- Top or bottom member of a barred door, 513 mm high, in a dog crate cabinet. The same piece serves both places.
- Datum: the door's outer edge at its vertical centreline; depths run towards the door's middle.
- Door uprights stand 198 mm to each side, 15 mm thick, and are joined with glued 6 x 30 dowels, half in each piece. Dowel positions are free.
- Seven parallel 4 mm wires, at 0, 50, 100 and 150 mm to each side. Every wire ends at depth 30 and needs at least 15 mm of glued length.
- Appearance: a gentle arch towards the bars.
- Load: a dog pushes the door outward with 200 N, at worst at a free corner, which twists the end joints.
- Wet noses and wiping.
- Two per cabinet, 20,000 a year.

The corner push makes the end joints the critical place, and the arch helps there. The rail is 45 mm deep at its middle and 63 mm at its ends. The deep ends let the two dowels sit 32 mm apart with 15.5 mm of board outside each centre. I still estimate about 430 N on each dowel, so cracking at this joint has to be tested.

The 15 mm MDF is cut on a CNC router, as a panel saw cuts only straight lines. One true arc rises 18 mm. Against wet noses and wiping, the board is faced with resin-treated oak paper, and 0.1 mm oak foil seals its open edges, the arch included. Neither is drawn, but bare MDF would swell.

All seven 4.3 mm wire bores are parallel and stop at one depth, 28.5 mm from the outer edge. The middle wire is therefore held for 15 mm and the outer ones for more, so all the wires can be cut to one length.

The part in FreeCAD (millimetres):

```python
"""Side door rail. The door's outer edge lies at Y = 25, and depths run from it towards -Y."""

import FreeCAD as App
import Part
from FreeCAD import Vector

DEPTH = 600
BOARD = 15
STRIP = 50
SIDE_W = DEPTH - 2 * STRIP
GAP = 2
ARCH_RISE = 18
ARCH_WAIST = 45
SIDE_DOOR_W = SIDE_W - 2 * GAP
RAIL_END = ARCH_WAIST + ARCH_RISE
SIDE_WIRE_PITCH = 50
SIDE_DOOR_WIRES = 7
WIRE_SEAT = 15
DOOR_DOWEL_PITCH = 32
DOWEL_BORE = (6, 16)
WIRE_BORE = (4.3, WIRE_SEAT + 1.5)


def row(pitch, count=2, middle=0):
    return [middle + pitch * (i - (count - 1) / 2) for i in range(count)]


def edge_bores(body, points, direction, bore):
    return body.cut([Part.makeCylinder(bore[0] / 2, bore[1], p, direction) for p in points])


width = SIDE_DOOR_W
pitch = SIDE_WIRE_PITCH
wires = SIDE_DOOR_WIRES

end, edge = width / 2 - STRIP, STRIP / 2
spring = edge - RAIL_END
z = -BOARD / 2
outline = Part.makePolygon([
    Vector(end, spring, z),
    Vector(end, edge, z),
    Vector(-end, edge, z),
    Vector(-end, spring, z),
])
arch = Part.Arc(
    Vector(-end, spring, z),
    Vector(0, spring + ARCH_RISE, z),
    Vector(end, spring, z),
).toShape()
rail = Part.Face(Part.Wire(outline.Edges + [arch])).extrude(Vector(0, 0, BOARD))

for side in (-1, 1):
    dowels = [Vector(side * end, y, 0) for y in row(DOOR_DOWEL_PITCH, middle=edge - RAIL_END / 2)]
    rail = edge_bores(rail, dowels, Vector(-side, 0, 0), DOWEL_BORE)
bottom = [Vector(x, spring, 0) for x in row(pitch, wires)]
rail = edge_bores(rail, bottom, Vector(0, 1, 0), (WIRE_BORE[0], WIRE_BORE[1] + ARCH_RISE))

result = rail
Part.show(result)
```
